The fastest gear after the motor in a small servo turns at 9,070 rpm, outdoors, in damp air as well as dry. It should run quietly against brass.

It spins on a fixed 1.2 mm pin. Heights count from its underside: a boss supports it at -0.05 mm, and the next gear on the pin starts at 2.5 mm. On one side, 5.72 mm away, the brass motor pinion has 8 teeth of module 0.3, shifted +0.45 and thinned by 0.01 mm, from -0.1 to 1.5 mm, and drives it at 3.75:1. On the other side, 6.02 mm away, it drives a 37-tooth wheel of module 0.25, shifted -0.25, from 1.15 to 2.05 mm, with 11 teeth of its own. Pressure angle is 20°.

A stalled motor puts 4.5 mN·m into it. The room is 9.9 mm across. Plan for 50,000 a year.

Nylon runs quietly on a brass pinion at this speed, and the load is small: 4.5 / 1.375 = 3.3 N on the small teeth. Its fault is swelling in damp air, and the tooth shape has to allow for that.

I shift the 30-tooth wheel inward by 0.6 of a module, more than the pinion's 0.45 outward. With the thinned teeth and 0.02 mm of extra centre distance the mesh has about 0.07 mm of backlash dry. Swelling by 2% would take about 0.06 of it, so the gear just stays free. The wheel is 9.3 mm across and also clears the room when swollen.

Wheel and pinion are one moulding, with a 0.8 mm face on the wheel and a 1.24 mm bore. At 2.45 mm long it leaves 0.05 mm to the gear above, and a 2.2 mm collar takes the rubbing. The gate stubs lie in wells in the underside.

The model, in CadQuery:

```python
"""Gear 1."""

from math import acos, cos, degrees, pi, radians, sin, tan
import cadquery as cq


class Teeth:
    def __init__(self, count, module, shift, addendum, dedendum):
        self.count = count
        self.module = module
        self.shift = shift
        self.addendum = addendum
        self.dedendum = dedendum


CAP_H = 3.8
MIDDLE_H = 11.9
LEAD_IN = 0.15
DECK_DROP = 0.5  # the case's floor under the gears lies this far below the joint with its cover
SEAM_Z = CAP_H + MIDDLE_H
DECK_Z = SEAM_Z - DECK_DROP
WHEEL_1 = Teeth(30, 0.3, -0.6, 1.1, 1.25)
PINION_1 = Teeth(11, 0.25, 0.25, 1.05, 1.05)
FACE_1 = 0.8
FACE_2 = 0.9
PRESSURE_ANGLE = 20
TOOTH_THINNING = 0.01
DECK_GAP = 0.2
GAP_1 = 0.35
GAP_2 = 0.45
END_PLAY = 0.05
BORE_PLAY = 0.04
GATE_CIRCLE_R, GATE_WELL_D, GATE_WELL_DEPTH, GATES = 2.2, 1.2, 0.25, 3  # the gates' stubs lie sunk in the wheels' undersides
COLLAR_D = 2.2
COLLAR_H = 0.1
GEAR_1_Z = DECK_Z + DECK_GAP
GEAR_2_Z = GEAR_1_Z + FACE_1 + GAP_1
GEAR_3_Z = GEAR_2_Z + FACE_2 + GAP_2
PIN_D = 1.2


def level(z):
    return cq.Workplane("XY", origin=(0, 0, z))


def polar(radius, angle):
    return radius * cos(radians(angle)), radius * sin(radians(angle))


def tip_radius(teeth):
    return teeth.module * (teeth.count / 2 + teeth.shift + teeth.addendum)


def gear_outline(teeth, z=0):
    """Involute teeth with round roots; one tooth points along +x."""
    alpha, pitch = radians(PRESSURE_ANGLE), 360 / teeth.count
    pitch_r = teeth.module * teeth.count / 2
    base_r, tip_r = pitch_r * cos(alpha), tip_radius(teeth)
    root_r = pitch_r + teeth.module * (teeth.shift - teeth.dedendum)
    foot_r = max(base_r, root_r + 0.25 * teeth.module)
    thickness = teeth.module * (pi / 2 + 2 * teeth.shift * tan(alpha)) - TOOTH_THINNING

    def flank(radius, angle, side):
        roll = acos(base_r / radius)
        return polar(radius, angle + side * degrees(thickness / pitch_r / 2 + tan(alpha) - alpha - tan(roll) + roll))

    middle_r = (foot_r + tip_r) / 2
    outline = level(z).moveTo(*flank(foot_r, 0, -1))
    for angle in (n * pitch for n in range(teeth.count)):
        outline = (
            outline
            .threePointArc(flank(middle_r, angle, -1), flank(tip_r, angle, -1))
            .threePointArc(polar(tip_r, angle), flank(tip_r, angle, 1))
            .threePointArc(flank(middle_r, angle, 1), flank(foot_r, angle, 1))
            .threePointArc(polar(root_r, angle + pitch / 2), flank(foot_r, angle + pitch, -1))
        )
    return outline.close()


def gap_toward(teeth, angle):
    """The turn of a gear that points a tooth gap along that angle."""
    return angle + 180 / teeth.count


wheel = WHEEL_1
face = FACE_1
pinion = PINION_1
length = GEAR_3_Z - GEAR_1_Z - END_PLAY
shaft_d = PIN_D
toward = 0

wheel_body = gear_outline(wheel).extrude(face).rotate((0, 0, 0), (0, 0, 1), toward)
pinion_body = (
    gear_outline(pinion, face)
    .extrude(length - COLLAR_H - face)
    .rotate((0, 0, 0), (0, 0, 1), gap_toward(pinion, toward))
)
collar = level(0).circle(COLLAR_D / 2).extrude(length)

gate_well = cq.Solid.makeCone(GATE_WELL_D / 2, GATE_WELL_D / 2 - GATE_WELL_DEPTH, GATE_WELL_DEPTH)
gate_wells = level(0).polarArray(GATE_CIRCLE_R, 0, 360, GATES).eachpoint(lambda loc: gate_well.moved(loc))

result = (
    wheel_body
    .union(pinion_body)
    .union(collar)
    .faces("<Z")
    .workplane(origin=(0, 0, 0))
    .cskHole(shaft_d + BORE_PLAY, shaft_d + 2 * LEAD_IN, 82)
    .cut(gate_wells)
)
```
